- Passes the torque of a lift's gearmotor to a large idler gear: 3 N m, both ways, at up to 450 rpm.
- Datum: the motor's mounting face; distances run down its shaft.
- Shaft: 8 mm in diameter, 25 mm long, with a 2 mm key from 8 to 22 mm that stands 0.8 mm proud.
- Idler: 64 teeth, module 1.5, 20°, 61.5 mm away, with teeth from 6.5 to 18 mm.
- The gearbox lid ends at 5 mm. The floor lies at 20 mm, with a recess 23 mm in diameter down to 27 mm.
- It must not creep along the shaft. It is fitted at the bench, before the gearbox is closed.
- Greased. 120 a year.

Module and centre distance fix the teeth: 2 × 61.5 / 1.5 − 64 = 18, just enough to avoid undercut at 20°.

I turn the blank from 42CrMo4, ream its bore in the same chucking, then broach the keyway and hob the teeth. The toothed part is 11 mm wide and overlaps the idler by 10.5 mm. The tooth force is 3 / 0.0135 = 222 N, which bends the teeth with about 46 MPa.

The key takes the torque but does not hold the gear lengthwise. A 19 mm hub, 7 mm long, carries an M3 set screw opposite the key for that. The hub points away from the motor and goes into the recess in the floor, where it ends 1.5 mm from the bottom. It is smaller than the tooth roots, so the hob runs out freely over it.

The part in CadQuery (millimetres):

```python
"""Pinion. z = 0 is the hub's free end, 25.5 mm from the motor's mounting face, and z runs towards the motor."""

from math import atan2, cos, degrees, pi, radians, sin, sqrt, tan
import cadquery as cq

MODULE = 1.5
PINION_Z = 18
BACKLASH = 0.1
GEAR_B = 10


def way(r, angle):
    return r * cos(radians(angle)), r * sin(radians(angle))


def involute_gear(teeth):
    """The outline of a spur gear of 20 degrees, with a tooth on +x."""
    pitch, pressure = MODULE * teeth / 2, radians(20)
    base, root, tip = pitch * cos(pressure), pitch - 1.25 * MODULE, pitch + MODULE
    roll = lambda r: sqrt(max((r / base) ** 2 - 1, 0))
    half = lambda r: degrees((pi * MODULE / 2 - BACKLASH) / (2 * pitch) + tan(pressure) - pressure - roll(r) + atan2(roll(r), 1))
    start = max(base, root + 0.45 * MODULE)
    flank = [(r, half(r)) for r in (start + (tip - start) * (k / 4) ** 1.4 for k in range(5))]
    foot = [(root, min(half(start) + degrees(0.36 * MODULE / root), 0.94 * 180 / teeth)), (root + 0.14 * MODULE, half(start) + degrees(0.14 * MODULE / root)), flank[0]]
    outline = cq.Workplane("XY").moveTo(*way(root, -foot[0][1]))
    for k in range(teeth):
        at = lambda r, angle: way(r, 360 * k / teeth + angle)
        rising = [at(r, -a) for r, a in flank]
        falling = [at(r, a) for r, a in reversed(flank)]
        outline = (
            outline
            .threePointArc(at(foot[1][0], -foot[1][1]), rising[0])
            .spline(rising[1:], includeCurrent=True)
            .threePointArc(at(tip, 0), falling[0])
            .spline(falling[1:], includeCurrent=True)
            .threePointArc(at(*foot[1]), at(*foot[0]))
            .threePointArc(at(root, 180 / teeth), at(root, 360 / teeth - foot[0][1]))
        )
    return outline.close()


def tip_d(teeth):
    return MODULE * (teeth + 2)


KEY = 2
KEYWAY = 5
PINION_HUB = 7
HUB_D = 19
BORE_D = 8
EDGE = 0.3  # the chamfer on every outer square edge
SCREW_D = 3
SCREW_DEPTH = 6.5

length = PINION_HUB + GEAR_B + 1
hub, tip, bore = HUB_D / 2, tip_d(PINION_Z) / 2, BORE_D / 2

blank = (
    cq.Workplane("XZ")
    .polyline([
        (bore + EDGE, 0),
        (hub - EDGE, 0),
        (hub, EDGE),
        (hub, PINION_HUB),
        (tip - EDGE, PINION_HUB),
        (tip, PINION_HUB + EDGE),
        (tip, length - EDGE),
        (tip - EDGE, length),
        (bore + EDGE, length),
        (bore, length - EDGE),
        (bore, EDGE),
    ])
    .close()
    .revolve(360, (0, 0, 0), (0, 1, 0))
)

keyway = cq.Workplane("XY").box(KEYWAY, KEY, length, centered=(False, True, False))
screw_hole = (
    cq.Workplane("YZ", origin=(-hub, 0, PINION_HUB / 2))
    .circle(SCREW_D / 2)
    .extrude(SCREW_DEPTH)
)

result = (
    blank
    .intersect(involute_gear(PINION_Z).extrude(length))
    .cut(keyway)
    .cut(screw_hole)
)
```
